A hand nut clamps the reel on a fishing rod by pushing a sheet-metal hood forward, and it must also pull the hood back. It runs on a right-hand thread 28 mm across, 2.5 mm pitch and 0.65 mm deep. The thread is 60 mm long and followed by a plain 28 mm band; the nut's rear face must stop 50 mm from the thread's rear end. With the nut's front face as datum, the hood's skirt has a 33.2 mm bore round it. The skirt's rim is turned inward to a 31.4 mm bore, is 0.5 mm thick and has its rear face 2.6 mm behind the datum. The hood doesn't turn. Fingers may be cold and wet, and the thread must not seize after rain. Quantity is 50,000 a year.

The nut must run freely when wet, so I choose acetal, which hardly swells in water. It is moulded, and stripped off its threaded core instead of being unscrewed. The shallow, sloping thread allows that: crests of 26.9 mm stretch over 28.2 mm, under 5%.

Only the rear 10 mm is threaded, four turns. Ahead of it the bore is 28.4 mm and passes over the plain band, so the thread meets the band with the rear face at 50 mm.

At the front a flange, 32.6 mm across and 1.8 mm thick, sits inside the skirt. Behind it a groove 1.1 mm wide and 30.8 mm across takes the rim, with 0.3 mm free on each side. The rim catches the flange by 0.6 mm all round and the nut turns in it. Two slides in the tool form this groove.

The body is 33.5 mm across and 19 mm long in all, with twelve flutes about 0.5 mm deep for wet fingers. They widen toward the rear and run out on the sloping nose, so they draw with the cavity.

The part in FreeCAD (millimetres):

```python
"""Seat nut. z = 0 is its rear face and +z points forward; the front face, the brief's datum, is at z = 19."""

import math

import FreeCAD as App
import Part
from FreeCAD import Vector

DRAFT = math.tan(math.radians(0.5))
PITCH, THREAD_CREST, THREAD_PLAY = 2.5, 0.7, 0.2  # of the seat's thread and the nut's
THREAD_DEPTH, THREAD_FLANK = 0.65, 0.5  # shallow, to strip off a core that doesn't unscrew
SEAT_THREAD_D = 28
NUT_D = 33.5
NUT_NOSE_D = 30
NUT_NOSE_L = 4
NUT_L = 19
NUT_THREAD_L = 10  # ahead of its thread the nut is bored out, and passes over the band
FLUTES, FLUTE_R, FLUTE_DEPTH, FLUTE_L = 12, 2, 0.5, 14
FLANGE_D, FLANGE_L, GROOVE_D, GROOVE_W = 32.6, 1.8, 30.8, 1.1  # the nut turns in the hood's rolled rim
STEP_R = 0.5


def revolved(*corners):
    """A round body from its corners: (radius, height) or (radius, height, fillet)."""
    points = [Vector(corner[0], 0, corner[1]) for corner in corners]
    edges, start = [], points[0]
    for i in range(1, len(corners)):
        point = points[i]
        if len(corners[i]) == 3:
            radius = corners[i][2]
            back = (points[i - 1] - point).normalize()
            ahead = (points[i + 1] - point).normalize()
            half = back.getAngle(ahead) / 2
            setback = radius / math.tan(half)
            first, last = point + back * setback, point + ahead * setback
            middle = point + (back + ahead).normalize() * (radius / math.sin(half) - radius)
            edges.append(Part.LineSegment(start, first).toShape())
            edges.append(Part.Arc(first, middle, last).toShape())
            start = last
        else:
            edges.append(Part.LineSegment(start, point).toShape())
            start = point
    edges.append(Part.LineSegment(start, points[0]).toShape())
    return Part.Face(Part.Wire(edges)).revolve(Vector(0, 0, 0), Vector(0, 0, 1), 360)


def threaded(d, length, draft=0):
    """A right-hand threaded rod; with draft, the core of a nut."""
    screw = revolved((0, 0), (d / 2, 0), (d / 2 + draft * length, length), (0, length))
    turns = int(length / PITCH) + 2
    screw.rotate(Vector(0, 0, 0), Vector(0, 0, 1), 180)
    return screw.cut(thread_groove(d / 2 - THREAD_DEPTH, -PITCH, turns, draft))


def thread_groove(root, z, turns, draft):
    """The groove, from the height z."""
    half, reach = (PITCH - THREAD_CREST) / 2 - THREAD_FLANK, 1.3
    mouth, top = half + reach * THREAD_FLANK, root + reach * THREAD_DEPTH
    corners = (root, z - half), (top, z - mouth), (top, z + mouth), (root, z + half)
    points = [Vector(r + draft * h, 0, h) for r, h in corners]
    path = Part.makeHelix(PITCH, turns * PITCH, root + draft * z, math.degrees(math.atan(draft)))
    path.translate(Vector(0, 0, z))
    return Part.Wire(path).makePipeShell([Part.makePolygon(points + points[:1])], True, True)


flange_z = NUT_L - FLANGE_L
body_l, r, way = flange_z - GROOVE_W, NUT_D / 2, SEAT_THREAD_D / 2 + THREAD_PLAY
nut = revolved((0, 0), (NUT_NOSE_D / 2, 0), (r - 2 * DRAFT * (body_l - NUT_NOSE_L), NUT_NOSE_L, 3), (r, body_l),
               (GROOVE_D / 2, body_l), (GROOVE_D / 2, flange_z), (FLANGE_D / 2, flange_z),
               (FLANGE_D / 2, NUT_L, STEP_R), (0, NUT_L))

flute = Part.makeCone(FLUTE_R + 2 * DRAFT * FLUTE_L, FLUTE_R, FLUTE_L)
flute.translate(Vector(r + FLUTE_R - FLUTE_DEPTH, 0, 0))
flutes = [flute.rotated(Vector(0, 0, 0), Vector(0, 0, 1), i * 360 / FLUTES) for i in range(FLUTES)]
bore = Part.makeCone(way, way + 2 * DRAFT * (NUT_L - NUT_THREAD_L), NUT_L - NUT_THREAD_L,
                     Vector(0, 0, NUT_THREAD_L))

result = (
    nut.cut(flutes)
    .cut(threaded(SEAT_THREAD_D + THREAD_PLAY, NUT_THREAD_L, DRAFT))
    .cut(bore)
)
Part.show(result)
```
